A technician pulls a fan module out of a running switch by this grip, with up to 100 N, and may push it sideways with 50 N. It stands on the module's 0.8 mm steel face, 40.8 mm high, and is held by two 2.9 x 9.5 tapping screws driven from behind, 31.4 mm apart on a vertical line. The air inlet begins 3.1 mm to the left of that line and must stay clear. A release paddle, 19 mm high, works sideways through the grip at mid-height, between 2.6 and 10.6 mm from the face. The grip may stand out 30 mm at most. It has to be blue and V-0. We need 100,000 a year.

A D-shaped loop leaves the paddle its opening, 25.2 mm high and 11.3 mm deep, and puts a bar 12.7 mm deep in front of it to grip. It stands out 24 mm. The 6 mm thickness, centred on the screws, just clears the air inlet.

The sideways push governs the screws: at the tip, 50 x 24 / (2 x 3) = 200 N on each. The feet are therefore solid for 11 mm and take 8.7 mm of each screw, tip included; pull-out is still to be tested. Under the 100 N pull the bar's 1.7 mm floor alone sees about 100 x 31.4 / 4 / (1.7 x 12.7² / 6) = 17 MPa.

It is moulded in blue V-0 PC-ABS. The bar is cored 4 mm deep from the thumb's side, with two ribs, to avoid sink marks. A slide forms the screw holes.

The part in CadQuery (millimetres):

```python
"""Handle. The feet stand on x = 0; y = 0 is the parting, one edge radius inside the outer face."""

import math

import cadquery as cq

HEIGHT = 41.6
MID = HEIGHT / 2
DRAFT, FINE_DRAFT, INNER_R = 1, 0.6, 0.45
HANDLE_T = 6
HANDLE_H = 38.5
HANDLE_L = 24
HANDLE_EDGE = 0.9
LOOP_L, LOOP_H, LOOP_R = 11.3, 25.2, 1.5
PANEL_X, PANEL_RIM, PANEL_DEPTH = 12.3, 1.3, 0.3
HANDLE_WALL, HANDLE_RIB, HANDLE_RIB_PITCH, FOOT_L = 1.7, 1.1, 12, 11
SCREW_PITCH = 31.4
SCREW_L = 9.5
SCREW_PILOT = 2.35
SCREW_ZS = [MID + s * SCREW_PITCH / 2 for s in (-1, 1)]

near = HANDLE_T - HANDLE_EDGE


def d_shape(inset=0):
    return (
        cq.Sketch()
        .push([(-HANDLE_L / 2, 0)])
        .slot(3 * HANDLE_L - HANDLE_H, HANDLE_H - 2 * inset)
        .reset()
    )


def drafted(sketch, taper):
    """Extrude both ways from the parting."""
    profile = cq.Workplane("XZ").placeSketch(sketch)
    return profile.extrude(near, taper=taper).union(profile.extrude(-HANDLE_EDGE, taper=taper))


opening = cq.Sketch().rect(2 * LOOP_L, LOOP_H).vertices().fillet(LOOP_R).reset()

handle = (
    drafted(d_shape(), DRAFT)
    .cut(drafted(opening, -DRAFT))
    .faces("<Y or >Y")
    .edges()
    .fillet(HANDLE_EDGE - 0.1)
    .intersect(cq.Workplane("XY").box(2 * HANDLE_L, HEIGHT, HEIGHT, centered=(False, True, True)))
)

# sunk panel
panel_r = HANDLE_H / 2 - PANEL_RIM
panel_z = math.sqrt(panel_r**2 - (PANEL_X - (HANDLE_L - HANDLE_H / 2)) ** 2)
panel = (
    cq.Workplane("XZ", origin=(0, -near, 0))
    .moveTo(PANEL_X, -panel_z)
    .threePointArc((HANDLE_L - PANEL_RIM, 0), (PANEL_X, panel_z))
    .close()
    .extrude(-PANEL_DEPTH)
)
handle = handle.cut(panel)

# cored out between ribs
loop_wall = (
    cq.Workplane("XY")
    .rect(2 * (LOOP_L - LOOP_R), LOOP_H - 2 * LOOP_R)
    .offset2D(LOOP_R + HANDLE_WALL)
    .val()
)
rib_y = HANDLE_RIB_PITCH / 2
rib_corners = [
    cq.selectors.BoxSelector((0, y - HANDLE_RIB, -1), (HANDLE_L, y + HANDLE_RIB, 1))
    for y in (-rib_y, rib_y)
]
foot_corners = cq.selectors.BoxSelector((0, -HANDLE_H, -1), (FOOT_L + 0.1, HANDLE_H, 1))
core = (
    d_shape(HANDLE_WALL)
    .face(loop_wall, mode="s")
    .push([(FOOT_L - 2 * HANDLE_L, 0)])
    .rect(4 * HANDLE_L, 2 * HANDLE_H, mode="s")
    .reset()
    .push([(0, -rib_y), (0, rib_y)])
    .rect(2 * HANDLE_L, HANDLE_RIB, mode="s")
    .reset()
    .vertices(rib_corners[0] + rib_corners[1] + foot_corners)
    .fillet(0.6)
    .reset()
)
pockets = (
    cq.Workplane("XZ", origin=(0, HANDLE_EDGE, 0))
    .placeSketch(core)
    .extrude(HANDLE_T - HANDLE_WALL - PANEL_DEPTH, taper=DRAFT)
    .faces("<Y")
    .edges()
    .fillet(INNER_R)
)
handle = handle.cut(pockets)

screws = (
    cq.Workplane("YZ")
    .pushPoints([(HANDLE_EDGE - HANDLE_T / 2, z - MID) for z in SCREW_ZS])
    .circle(SCREW_PILOT / 2)
    .extrude(SCREW_L, taper=FINE_DRAFT)
)
handle = handle.cut(screws)

result = handle
```
